The user of a potted motor solders an AWG16 lead, about 1.5 mm across its strands, to each of three terminals on its connection board. Design that terminal. The board is 1.2 mm thick with a 2.1 mm plated hole, and terminals stand 7.1 mm apart. Resin covers the board's top to 0.69 mm, and the lead must enter from above it; the housing leaves 3.69 mm over the board. Coil heads lie 0.44 mm below the board. The terminal passes 10.9 A continuously and 35 A for seconds. It must stay tight on its pads while the lead is soldered, even if the solder beneath softens. Thirty thousand are needed each year.

Solder alone could let go while the user heats the lead, so the terminal is also swaged to the board. It is tinned copper, cold headed from wire, which suits 30,000 a year better than turning.

The head is 2.8 mm square and rises 1.89 mm, or 1.2 above the resin. Its cup is 1.8 mm wide for the lead and 1.7 deep, so it ends 0.19 mm above the board.

Swaging force has to pass from the head into the 2 mm shank. A flat-bottomed cup would leave only about 0.2 mm of copper at that corner. A 0.4 mm cone at the cup's floor raises it to 0.49.

Below, the shank ends in a hollow tail with a 0.25 mm wall, rolled over to 2.7 mm. It laps the hole by 0.3 mm a side and is 0.2 mm thick, which leaves 0.24 mm to the coils.

CAD program (build123d, mm):

```python
"""Phase terminal."""

from build123d import *

STACK = 13
LOWER_RING, UPPER_RING = 4, 6
STACK_TOP = LOWER_RING + STACK
RESIN_TOP = STACK_TOP + UPPER_RING
SHOE_ROOT_X = 33.6
YOKE_X = 40.7
WIRE, ENAMEL = (1.35, 0.4), 0.02  # flat wire, wide and thick
TURN_W, TURN_T = WIRE[0] + 2 * ENAMEL, WIRE[1] + 2 * ENAMEL
ROWS = (6, 7, 7, 7, 8)  # turns that lie on each other, from shoe to yoke; they step with the slot
COIL_PLAY = (YOKE_X - SHOE_ROOT_X - len(ROWS) * TURN_W) / 2  # room for the core's coat
EYE_H = STACK + 4 * COIL_PLAY
BOARD_T = 1.2
BOARD_Z = LOWER_RING + (STACK + EYE_H) / 2 + (max(ROWS) + 1) * TURN_T  # on the coils' outer rows
BOARD_TOP = BOARD_Z + BOARD_T
TERMINAL_TOP = RESIN_TOP + 1.2
PHASE_W, PHASE_R, PHASE_CUP = 2.8, 0.2, 1.8  # solder cup for AWG16
PHASE_SHANK = 2
CUP_DEPTH = 1.7
CUP_CONE = 0.4  # at a cup's floor; it leaves a full wall between cup and shank
TAIL_WALL, TAIL_DEPTH, SWAGE_W, SWAGE_H = 0.25, 0.2, 0.35, 0.2  # hollow tail, rolled over under the board
head = RectangleRounded(PHASE_W, PHASE_W, PHASE_R)
shank = PHASE_SHANK
cup = PHASE_CUP

with BuildPart() as terminal:
    extrude(head, amount=TERMINAL_TOP - BOARD_TOP)
    with BuildSketch():
        Circle(shank / 2)
    extrude(amount=-BOARD_T)
    with BuildSketch(Plane.XY.offset(-BOARD_T)):
        Circle(shank / 2 + SWAGE_W)
    extrude(amount=-SWAGE_H)
    with Locations(Plane.XY.offset(-BOARD_T - SWAGE_H).reverse()):
        Hole(shank / 2 - TAIL_WALL, SWAGE_H + TAIL_DEPTH)
    with Locations((0, 0, TERMINAL_TOP - BOARD_TOP)):
        Hole(cup / 2, CUP_DEPTH)
    chamfer(terminal.edges(Select.LAST).sort_by(Axis.Z)[0], CUP_CONE)

result = terminal.part
```
